- 140,000 a year of the plunger in a solenoid pilot valve for air at up to 7 bar.
- Datum: the tip of the supply seat. Distances run toward the core.
- A rubber pad, 2.2 mm across and 1 thick, is cured into each end.
- Coil off: one pad rests on the seat, pressed in by 0.05. The seat is a cone, 0.9 across at its tip and 3 at its foot, 1 mm lower.
- Coil on: the plunger moves 0.3. The other pad shuts the core's nozzle, whose tip is at 9.1, again pressed in by 0.05. The core's face is at 9.45.
- Tube: bore 6.18 at 0.4, narrowing to 6.0 at 10.2. Air for the 0.6 mm vent passes along it.
- Steel pole plate round the tube, from 3.2 to 4.7, hole 8.
- Spring on the core's face: 4.9 inside, 5.6 outside, 3.8 long with the coil off, 0.7 N.

The coil has to overcome a 0.7 N spring, so the plunger has to fill the magnetic path well and slide freely. It is turned from 430 stainless steel, which is magnetic and does not rust in damp air.

The main diameter is 5.8 mm over the first 6 mm of length. That covers the whole pole plate and leaves 1.1 mm between plate and plunger. At the tightest place the gap to the tube has about 2.6 mm², nine times the vent's 0.28, so spent air gets past.

The last 3.5 mm is a neck of 4.8, which centres the spring and gives it a shoulder to push on.

Each end has a well 2.2 across and 1.3 deep, so the 1 mm pad lies 0.3 below the metal. The core's nozzle stands 0.35 proud of its face. The neck's end therefore strikes the core when the rubber is pressed in by 0.05, and the pull cannot crush the pad further. With 9.5 mm of length the travel is 0.3.

The part in OpenSCAD (millimetres):

```openscad
// Plunger. Spent air passes round it, through nine times the orifice's area.
// z = 0 is its end at the supply seat, 0.35 below the seat's tip with the coil off; z runs toward the core.

$fn = 96;

plunger_l = 9.5;
plunger_d = 5.8;
neck_d = 4.8;
neck_l = 3.5;
pad_d = 2.2;            // 80 Shore A
pad_l = 1;
pad_sunk = 0.3;

well = pad_sunk + pad_l;
neck = plunger_l - neck_l;

// A profile of [diameter, height] revolved about the z axis.
module turned(profile) {
    rotate_extrude()
        polygon([for (p = profile) [p[0] / 2, p[1]]]);
}

turned([
    [0, well], [pad_d, well], [pad_d, 0], [plunger_d, 0],
    [plunger_d, neck], [neck_d, neck], [neck_d, plunger_l],
    [pad_d, plunger_l], [pad_d, plunger_l - well], [0, plunger_l - well]
]);
```
